- Closes the inboard end of a drone's elevator and holds its hinge pin.
- Datum: the hinge axis, x aft.
- Skins: 0.46 mm sheet, glued on. Outside, they form a nose of 13.5 mm radius round the axis, then two flats that meet 128 mm aft.
- Hinge pin: hardened, with a 6 mm shoulder that seats on the inboard face and an M5 thread 9.5 mm long. It is screwed in from inboard after the elevator is closed.
- Torque tube: 15.9 mm outside, 13.5 mm bore, glued to the outboard face on the same axis.
- Load: 420 N across the pin, 6.5 mm from the inboard face, when the servo pulls at its peak.
- Twelve a year, outdoors in salt air.

Once the elevator is closed nobody can reach a nut, so the rib itself has to hold the thread. That sets the thickness: 6.35 mm gives the M5 pin 1.27 diameters of thread. The last 3 mm of the pin run on into the tube's bore.

The pin puts 420 N x 6.5 mm = 2.7 N m into the plate. The glued skins all round and the tube behind hold the rib against tilting.

The outline follows the skins 0.58 mm inside their outer face: 0.46 of sheet and 0.12 of glue. It is 26 mm high and 128 mm long, and ends in a blunt 1.6 mm edge instead of a point. With so little height I leave out lightening holes.

6061-T6 plate is laser-cut, and the hole is tapped in a jig to keep it on the hinge axis. The shape is symmetric, so left and right use the same piece.

The part in build123d (millimetres):

```python
"""Elevator root rib."""

import math
from collections import namedtuple
from build123d import *

BOND = 0.12  # glue line under a skin
SLIP = 0.2  # play of the torque tube in the ribs that are bored for it
MEDIUM = 4.76
THICK = 6.35
Panel = namedtuple("Panel", "span lead trail thick camber edge")  # edge: where the fixed skin ends
Surface = namedtuple("Surface", "panel hinges nose rise tube servo servo_ribs ribs forks")  # forks: the ribs that steady its tube between the hinges
Servo = namedtuple("Servo", "length height thick nose arm shaft lever pin screw", defaults=(12, THICK, 6, 4))  # lever: the arm's thickness
SURFACE_SKIN = 0.46
RIB, SURFACE_RIB, HINGE_GAP = MEDIUM, THICK, 4.1
TAILPLANE = Panel((268, 1800), (-579, -72), (128, 128), (70, 36), 0, -14)
SERVO = Servo(104, 69, 23, 12, 45)  # 11.3 N m; elevators and rudder
ARM_STANDOFF = 3


def end_ribs(panel):
    return panel.span[0] + RIB / 2, panel.span[1] - RIB / 2


TAIL_RIBS = [end_ribs(TAILPLANE)[0], 680, 1230, end_ribs(TAILPLANE)[1]]
ELEVATOR = Surface(TAILPLANE, (TAIL_RIBS[0], TAIL_RIBS[3]), (13.5, 13.5), 0, 15.875, SERVO, TAIL_RIBS[:1], [1070], TAIL_RIBS[1:3])


def within(frame, *point):
    return (frame * Pos(*point)).position


def blend(pair, span, place):
    return pair[0] + (pair[1] - pair[0]) * (place - span[0]) / (span[1] - span[0])


def outline(*points):
    """A face through the points, whichever way round they run."""
    turning = sum(a[0] * b[1] - a[1] * b[0] for a, b in zip(points, points[1:] + points[:1]))
    return Face(Wire.make_polygon(points if turning > 0 else points[::-1]))


def arm_place(surface, rib):
    """The middle of the servo's arm, and of the horn, along the span."""
    return rib + RIB / 2 + surface.servo.height + ARM_STANDOFF + THICK / 2


def surface_span(surface):
    return surface.hinges[0] + RIB / 2 + HINGE_GAP, surface.hinges[1] - RIB / 2 - HINGE_GAP


def surface_sizes(surface, y):
    """The nose radius and the chord behind the hinge."""
    return blend(surface.nose, surface.hinges, y), blend(surface.panel.trail, surface.panel.span, y)


def surface_frame(surface):
    """A control surface is symmetric about the plane from its hinge line to the trailing edge."""
    return Pos(0, 0, surface.rise) * Rot(0, math.degrees(math.atan2(surface.rise, sum(surface.panel.trail) / 2)), 0)


def flank(surface, y, inset):
    """The nose radius, and the unit normal of the flat flank that runs from it to the trailing edge."""
    radius, chord = surface_sizes(surface, y)
    return radius - inset, (radius / chord, math.sqrt(1 - (radius / chord) ** 2))


HORN_BASE = 30


def surface_outline(surface, y, inset):
    r, (aft, up) = flank(surface, y, inset)
    end = (r - 0.8 * up) / aft
    points = [(r * aft, -r * up), (end, -0.8), (end, 0.8), (r * aft, r * up)]
    return Face(Wire([*Wire.make_polygon(points, close=False).edges(), Edge.make_three_point_arc(points[-1], (-r, 0), points[0])]))


def surface_rib(surface, y, horn=False):
    """A rib of a control surface: tapped M5 for the hinge pin at its ends, bored for the torque tube elsewhere."""
    at_end = not surface_span(surface)[0] + SURFACE_RIB < y < surface_span(surface)[1] - SURFACE_RIB
    radius, chord = surface_sizes(surface, y)
    eye = within(surface_frame(surface).inverse(), 0, 0, surface.rise - surface.servo.arm)
    with BuildPart() as plate:
        with BuildSketch():
            add(surface_outline(surface, y + SURFACE_RIB / 2, SURFACE_SKIN + BOND))
            if horn:
                add(outline((-8, 0), (eye.X - 8, eye.Z), (eye.X + 8, eye.Z), (HORN_BASE, 6 - radius), (HORN_BASE, 0)))
                with Locations((eye.X, eye.Z)):
                    Circle(8)
                    Circle(3, mode=Mode.SUBTRACT)  # tapped M6
            Circle(2.5 if at_end else (surface.tube + SLIP) / 2, mode=Mode.SUBTRACT)
            for share in (0.28, 0.48) * (radius > 18 and not at_end):
                with Locations((share * chord + 8, 0)):
                    Circle(round(radius * (1 - share) - 8), mode=Mode.SUBTRACT)
        extrude(amount=SURFACE_RIB / 2, both=True)
    return plate.part


def surface_rib_places(surface):
    """Root, horns, the ribs between, and the tip."""
    root, tip = surface_span(surface)
    return [root + SURFACE_RIB / 2, *(arm_place(surface, y) for y in surface.servo_ribs), *surface.ribs, tip - SURFACE_RIB / 2]


surface = ELEVATOR
k = 0

result = surface_rib(surface, surface_rib_places(surface)[k], 0 < k <= len(surface.servo_ribs))
```
